Two limit switches and their wires have to be fitted outside an aluminium rail and then slid into it as one unit. The rail has a slot for this along one inner side, 14.15 mm wide and 1.2 mm high, with small lips over both edges, and end pieces close it 312 mm apart. Measured from the end at the gearbox, the middles of the switches belong at 32.4 and 292.6 mm, to within 0.3 mm. Each switch is located by two 2 mm dowels, 6.5 mm apart along the rail and 3.9 mm from the slot's lower edge. A passing cam presses their levers; 24 V, 200,000 a year.

What sets the end positions here is the distance between holes, so one strip carries both switches, rather than a short holder for each. It is extruded in PVC, which insulates the wiring from the rail, then sawn and drilled.

The section is 13.7 x 1 mm, which slides in the 14.15 x 1.2 mm slot and stays under its lips. At 311.5 mm long it has 0.5 mm of room between the end pieces, so a loose strip could shift the switches by 0.25 mm either way from the middle. That would miss the 0.3 mm: play at the dowels adds 0.05 mm, and in a room 10 K colder the PVC shrinks 0.14 mm more than the rail over the 292 mm to the far switch, which makes 0.44 mm. So a drop of adhesive fixes the strip to the rail at the gearbox end, before the end piece there goes on; a stepped stop sets it 0.25 mm inside the rail's end. That takes away the shift and leaves 0.19 mm, so setting and drilling together may err by 0.11 mm.

Four 2.05 mm holes take the dowels. They lie 28.9, 35.4, 289.1 and 295.6 mm from the strip's gearbox end. The dowels take the push of the cam, and the switches are bonded down.

CAD program (OpenSCAD, mm):

```openscad
/*
Switch strip. Lies along -x from its gearbox end, which is bonded 0.25 mm inside the rail's; y is zero 11.8 mm above the slot's lower edge.

RAIL_END and SWITCH_XS count from the actuator's rear pin instead.
*/

$fn = 96;
eps = 0.01;

// pin to pin along the rail
RETRACTED = 125;
STROKE = 228;
// gearbox end
RAIL_END = -76.5;
RAIL_L = 312;
STRIP_FROM = -11.6;
STRIP_TO = 2.1;
STRIP_T = 1;
SWITCH_Y = -9.4;
SWITCH_HOLES = 6.5;
SWITCH_HOLE_Y = 1.5;
PEG_HOLE = 2.05;
TRIP = 16.6;   // from the carriage's middle to the switch's as it trips
RUN_ON = 0.5;  // what the braked motor adds
SWITCH_XS = [-RETRACTED - RUN_ON + TRIP, -RETRACTED - STROKE + RUN_ON - TRIP];

// A rectangle between its four sides.
module span(u0, u1, v0, v1, radius) {
    offset(r = radius)
        offset(delta = -radius)
            translate([u0, v0])
                square([u1 - u0, v1 - v0]);
}

COVER_L = RAIL_L - 0.5;
STRIP_X = RAIL_END - (RAIL_L - COVER_L) / 2;
STRIP_HOLES = [
    for (x = SWITCH_XS, side = [1, -1])
        [x - STRIP_X + side * SWITCH_HOLES / 2, SWITCH_Y + SWITCH_HOLE_Y]
];

module strip() {
    difference() {
        translate([-COVER_L, 0, 0])
            rotate([90, 0, 90])
                linear_extrude(height = COVER_L)
                    span(STRIP_FROM, STRIP_TO, 0, STRIP_T, 0.3);
        for (p = STRIP_HOLES)
            translate([p[0], p[1], -eps])
                cylinder(h = STRIP_T + 2 * eps, d = PEG_HOLE);
    }
}

strip();
```
